- Carries a robot's tool drive and hinges on the forearm's nose.
- Datum: the hinge axis at the robot's middle; distances ahead, up and to the left or right.
- Forearm nose: 78 mm round, 86 mm wide; the forearm swings from 12° above level to straight down.
- Hinge shaft seats: 32 mm on the right, 44 mm on the left, their outer faces 114 mm apart; 80 mm flanges, four M5 on 62 mm.
- Tool drive: vertical axis 205 ahead, seat facing down at -102; pilot 82, flange 114, ten M5 on 99.5 mm, with a 5 mm dowel on the same circle, at its left. Its 60 mm square motor goes in from below and reaches 38 above the hinge.
- Levelling rod: 20 mm pin 238 ahead, 106 up, in 40 mm of bore ending 74 out on the 32 mm seat's side; four M5 on 38 mm.
- Gripper outlets: M8 and M16 x 1.5.
- Cable clip: one M4 in the left wall's upper edge, 91 ahead, 6 below the hinge.
- Loads: 15 kg at the tool; rod 0.8 kN, once 8.5 kN.
- 300 a year; splashes.

This piece hangs at the far end of the arm, where each kilogram loads every joint behind it, so it is aluminium. Fork, motor well and rod horn come out of one sand mould with one core. The seats are then milled from both sides and below.

The fork's cheeks stand 90 mm apart, 2 mm clear of the nose on each side, and are 12 mm thick at the hinge. The well has 8 mm walls and a 17 mm floor, which gives the drive's M5 screws their thread. It is open above and on one side, so the motor's plugs can be reached. Water that gets in leaves through a 10 mm drain.

The rod pulls outside the housing and high above it, so the wall on that side thickens to 20 mm toward the horn. I estimate 160 MPa there in the worst blow, against a yield of about 205 for A356 hardened to T6. A window lightens this wall between horn and hinge. The two outlets are threaded into the floor beside the drive.

CAD program (build123d, mm):

```python
"""Wrist housing. Ahead is -x; the rod side is the right, +y, and the motor side the left, -y."""

import functools
import math
from typing import NamedTuple
from build123d import *

class Holes(NamedTuple):
    """Like holes in one face; z of the face points out of the metal."""
    face: Location
    at: list
    d: float
    depth: float
    kind: str = "drill"  # drill, ream, tap, or tap through
    seat: tuple = None  # counterbore: diameter, depth
    fine: float = None  # the pitch of a fine thread

    @property
    def pitch(self):
        return self.fine or PITCH[self.d]


class Bore(NamedTuple):
    """A stepped bore from a face inward; each step is (diameter, depth) or (diameter, depth, "H7")."""
    face: Location
    steps: list
    lead: float = 0.8


def up(x, y, z, turn=0):
    return Pos(x, y, z) * Rot(0, 0, turn)


def down(x, y, z, turn=0):
    return Pos(x, y, z) * Rot(180, 0, 0) * Rot(0, 0, turn)


def rod_side(x, y, z, turn=0):
    return Pos(x, y, z) * Rot(-90, 0, 0) * Rot(0, 0, turn)


def motor_side(x, y, z, turn=0):
    return Pos(x, y, z) * Rot(90, 0, 0) * Rot(0, 0, turn)


def polar(r, angle, centre=(0, 0)):
    return (centre[0] + r * math.cos(math.radians(angle)), centre[1] + r * math.sin(math.radians(angle)))


def ring(d, count, first=0):
    return [polar(d / 2, first + 360 * k / count) for k in range(count)]


PITCH = {3: 0.5, 4: 0.7, 5: 0.8, 6: 1.0, 8: 1.25, 10: 1.5, 12: 1.75, 16: 1.5, 20: 1.5}
TAP_RUN = 3  # pitches drilled beyond a blind thread
DRAFT = 1.2
SLOPE = math.tan(math.radians(DRAFT))
DRIVEN = 0.03  # off the hole that a pin is driven into
SPINDLE_X = -205
LEVER = 260
FRONT_ANGLE = 156
ROD_Y = 90
FRONT = polar(LEVER, FRONT_ANGLE)
EYE_W = 26
BOSS_R = 27
PIN_D = 20
PIN_CIRCLE = 38
BOSS_GAP = 3
HORN_NEAR = ROD_Y - EYE_W / 2 - BOSS_GAP
HORN_BOSS = 40


def pin_seat(face, length):
    """The reamed bore of a rod pin, and the threads for its flange."""
    return Bore(face, [(PIN_D, length, "H7")], 0.5), Holes(face, ring(PIN_CIRCLE, 4), 5, 11, "tap")


WRIST_Y, WRIST_WALL, HORN_WALL, CHEEK_R, CHEEK_IN = 56, 8, 20, 42, 45
NOSE_SLANT = [(-26, -53), (6, -12), (42, 76), (58, 118)]  # y, z along the open edge of the nose
WRIST_BOTTOM, WRIST_FLOOR, WRIST_RIM, WRIST_KINK = -102, -85, -53, -122
HORN_WINDOW = ([(-196, 72), (-182, -53), (-72, -53)], (10, 14, 10))
PIVOT_CIRCLE = 62
PIVOT_SEAT = 32
BUSH_SEAT = 44
ADAPTER_D = 114
ADAPTER_PILOT = 82
WAVE_CIRCLE = 99.5
WAVE_SCREWS = ring(WAVE_CIRCLE, 10)
SPINDLE_FACE = down(SPINDLE_X, 0, WRIST_BOTTOM)
SPINDLE_BORE = Bore(SPINDLE_FACE, [(ADAPTER_PILOT, WRIST_FLOOR - WRIST_BOTTOM, "H7")])
SPINDLE_TAPS = Holes(SPINDLE_FACE, WAVE_SCREWS, 5, 11.5, "tap")
WAVE_DOWEL_AT = (0, WAVE_CIRCLE / 2)
SPINDLE_DOWEL = Holes(SPINDLE_FACE, [WAVE_DOWEL_AT], 5 - DRIVEN, 8, "ream")
AIR_TAP, TOOL_SOCKET_TAP = (Holes(up(-138, y, WRIST_FLOOR), [(0, 0)], d, WRIST_FLOOR - WRIST_BOTTOM, "tap through") for y, d in ((-30, 8), (18, 16)))  # for the gripper's air and signals
WRIST_DRAIN = Holes(up(-135, -8, WRIST_FLOOR), [(0, 0)], 10, WRIST_FLOOR - WRIST_BOTTOM)
CHEEK_FACES = (rod_side(0, WRIST_Y + 1, 0), motor_side(0, -WRIST_Y - 1, 0))
CHEEK_BORES = [Bore(face, [(d, WRIST_Y + 1 - CHEEK_IN, "H7")]) for face, d in zip(CHEEK_FACES, (PIVOT_SEAT, BUSH_SEAT))]
CHEEK_TAPS = [Holes(face, ring(PIVOT_CIRCLE, 4), 5, WRIST_Y + 1 - CHEEK_IN, "tap through") for face in CHEEK_FACES]
TIE_TAP = Holes(motor_side(-110, -WRIST_Y, -58), [(0, 0)], 6, WRIST_WALL, "tap through")
WRIST_EDGE = [(-166, WRIST_RIM), polar(CHEEK_R + 2, 122)]  # the top of the wall on the motor side
EDGE_ANGLE = math.degrees(math.atan2(WRIST_EDGE[1][1] - WRIST_RIM, WRIST_EDGE[1][0] - WRIST_EDGE[0][0]))
WRIST_CLIP_TAP = Holes(Pos(WRIST_EDGE[0][0], NOSE_SLANT[0][0], WRIST_RIM) * Rot(0, -EDGE_ANGLE, 0) * Rot(DRAFT, 0, 0) * Pos(88, -25.5) * Rot(0, 0, 90), [(0, 0)], 4, 9.5, "tap")
HORN_SEAT = pin_seat(motor_side(FRONT[0], HORN_NEAR - HORN_BOSS, FRONT[1]), HORN_BOSS)


def cut(*features):
    """Cuts bores and holes into the part that is being built. Threads are plain, at their major diameter."""
    tools = []
    for f in features:
        if isinstance(f, Bore):
            outline, top = [(0, 0.5)], 0.5
            for k, (d, depth, *fit) in enumerate(f.steps):
                lead = f.lead if fit or not k else 0
                outline += [(d / 2 + lead, top)] + [(d / 2 + lead, 0)] * (not k) + [(d / 2, min(top, 0) - lead)] * bool(lead) + [(d / 2, -depth)]
                top = -depth
            tools.append(f.face * turned(outline + [(0, top)]))
            continue
        r, outline = f.d / 2, [(0, 0.5)]
        outline += [(f.seat[0] / 2, 0.5), (f.seat[0] / 2, -f.seat[1]), (r, -f.seat[1])] if f.seat else [(r, 0.5)]
        if f.kind == "tap":
            core, end = r - f.pitch / 2, f.depth + TAP_RUN * f.pitch
            outline += [(r, -f.depth), (core, -f.depth), (core, -end), (0, -end)]
        else:
            outline += [(r, -f.depth), (0, -f.depth)]
        tools += [f.face * Pos(*p) * turned(outline) for p in f.at]
    add(tools, mode=Mode.SUBTRACT)


def turned(outline):
    """A solid of revolution about z, from (radius, z) corners."""
    return Solid.revolve(Face(Wire.make_polygon([(r, 0, z) for r, z in outline])), 360, Axis.Z)


def rounded(corners, radii):
    """A face in the xy plane from its corners, each rounded by its radius."""
    face = Face(Wire.make_polygon(corners))
    face = face if face.normal_at().Z > 0 else Face(Wire.make_polygon(corners[::-1]))
    for corner, r in zip(corners, radii):
        if r:
            face = face.fillet_2d(r, [face.vertices().sort_by_distance(Vector(*corner))[0]])
    return face


def belt(circles):
    """The face that a belt round the circles (x, y, r) encloses; they are listed counter-clockwise."""
    ways = [math.degrees(math.atan2(b[1] - a[1], b[0] - a[0]) - math.acos((a[2] - b[2]) / math.dist(a[:2], b[:2])))
            for a, b in zip(circles, circles[1:] + circles[:1])]
    edges = []
    for k, (a, b) in enumerate(zip(circles, circles[1:] + circles[:1])):
        start, turn = ways[k - 1], (ways[k] - ways[k - 1]) % 360
        edges.append(Edge.make_three_point_arc(*(polar(a[2], start + turn * f, a) for f in (0, 0.5, 1))))
        edges.append(Edge.make_line(polar(a[2], ways[k], a), polar(b[2], ways[k], b)))
    return Face(Wire(edges))


def slab(outline, y0, y1, draft=DRAFT):
    """An outline in (x, z), drawn from y0 to y1 and narrowing by the draft."""
    face = motor_side(0, y0, 0) * outline
    face = face if face.normal_at().Y * (y1 - y0) > 0 else -face
    return Solid.extrude_taper(face, (0, y1 - y0, 0), draft) if draft else Solid.extrude(face, (0, y1 - y0, 0))


def boss(x, z, r, y0, part, y1, edge=0):
    """A round boss along y, drafted both ways from the parting."""
    r0, r1 = r - (part - y0) * SLOPE, r - (y1 - part) * SLOPE
    corners = [(0, y0), (r0, y0)] + [(r, part)] * (y0 < part < y1) + [(r1, y1), (0, y1)]
    section = rounded(corners, [0, edge] + [0] * (y0 < part < y1) + [edge, 0])
    return Pos(x, 0, z) * Solid.revolve(section, 360, Axis.Y)


def wrist_plan(r, rear, low, high):
    return Solid.extrude(Pos(0, 0, low) * belt([(SPINDLE_X, 0, r), (rear, 0, r)]), (0, 0, high - low))


@functools.cache
def wrist_outside():
    nose, under = SPINDLE_X - 80, polar(CHEEK_R - 1, -60)
    horn = [(nose, WRIST_BOTTOM + 1), (WRIST_KINK, WRIST_BOTTOM + 1), under, polar(CHEEK_R - 1, 100), (-98, 20), polar(BOSS_R - 2, 48, FRONT), (nose, FRONT[1])]
    with BuildPart() as part:
        add([slab(rounded(horn, [0, 6, 0, 0, 30, 0, 0]), 0, way * 60) for way in (1, -1)])
        add(wrist_plan(WRIST_Y, 60, WRIST_BOTTOM - 9, 150), mode=Mode.INTERSECT)
        add(boss(0, 0, CHEEK_R, -WRIST_Y - 1, 0, WRIST_Y + 1))
        add(SPINDLE_FACE * turned([(0, 0), (ADAPTER_D / 2, 0), (ADAPTER_D / 2, -8), (WRIST_Y - 1, -14), (0, -14)]))
    return part.part


def horn_wall():
    """The wall on the rod side thickens toward the horn, clear of the motor and of the forearm's swing."""
    thin, thick = WRIST_Y - WRIST_WALL + 1, WRIST_Y - HORN_WALL
    plan = rounded([(SPINDLE_X - 80, thick), (-110, thick), (-62, thin), (-62, 70), (SPINDLE_X - 80, 70)], [0, 40, 0, 0, 0])
    section = rounded([(thin, WRIST_FLOOR + 6), (70, WRIST_FLOOR + 6), (70, 170), (thick - 9, 170), (thick - 9, 6)], [0] * 5)
    return Solid.extrude(Pos(0, 0, WRIST_FLOOR) * plan, (0, 0, 260)) & Solid.extrude(Plane.YZ.location * section, (SPINDLE_X - 80, 0, 0))


@functools.cache
def wrist_room():
    """Open above, on the motor side, and to the rear, where the forearm's nose lies between the cheeks."""
    nose = SPINDLE_X - 80
    low = [(nose, WRIST_RIM), *WRIST_EDGE, (0, 140), (nose, 140)]
    slant = Plane.YZ.offset(nose).location * rounded(NOSE_SLANT + [(58, 150), (-90, 150), (-90, WRIST_RIM - 2)], [0, 90, 40, 0, 0, 0, 0])
    floor = [(nose, WRIST_FLOOR), (WRIST_KINK - 4, WRIST_FLOOR), (-58, -60), (-50, -90), (90, -90), (90, 160), (nose, 160)]
    with BuildPart() as part:
        add(wrist_plan(WRIST_Y - WRIST_WALL, 120, -120, 170))
        add(slab(rounded(floor, [0, 10, 3, 0, 0, 0, 0]), -60, 60, 0), mode=Mode.INTERSECT)
        fillet(part.edges().filter_by(GeomType.CIRCLE).sort_by(Axis.X).filter_by(lambda e: abs(e.center().Z - WRIST_FLOOR) < 0.01)[0], 2.5)
        add([boss(0, 0, CHEEK_R + 1, CHEEK_IN, CHEEK_IN, 70), boss(0, 0, CHEEK_R + 1, -70, -CHEEK_IN, -CHEEK_IN)], mode=Mode.SUBTRACT)
        add([slab(rounded(low, [0, 12, 0, 0, 0]), NOSE_SLANT[0][0], -70, -DRAFT), Solid.extrude(slant, (SPINDLE_X - nose - 20, 0, 0))])
        add(horn_wall(), mode=Mode.SUBTRACT)
    return part.part


def horn_boss():
    return boss(*FRONT, BOSS_R + 1, HORN_NEAR - HORN_BOSS, HORN_NEAR - HORN_BOSS, HORN_NEAR)


@functools.cache
def wrist_casting():
    with BuildPart() as part:
        add(wrist_outside())
        add([wrist_room(), slab(rounded(*HORN_WINDOW), 30, 70, -3)], mode=Mode.SUBTRACT)
        add(horn_boss())
    return part.part


with BuildPart() as part:
    add(wrist_casting())
    cut(SPINDLE_BORE, *CHEEK_BORES, SPINDLE_TAPS, *CHEEK_TAPS, TIE_TAP, *HORN_SEAT, SPINDLE_DOWEL, AIR_TAP, TOOL_SOCKET_TAP, WRIST_DRAIN, WRIST_CLIP_TAP)

result = part.part
```
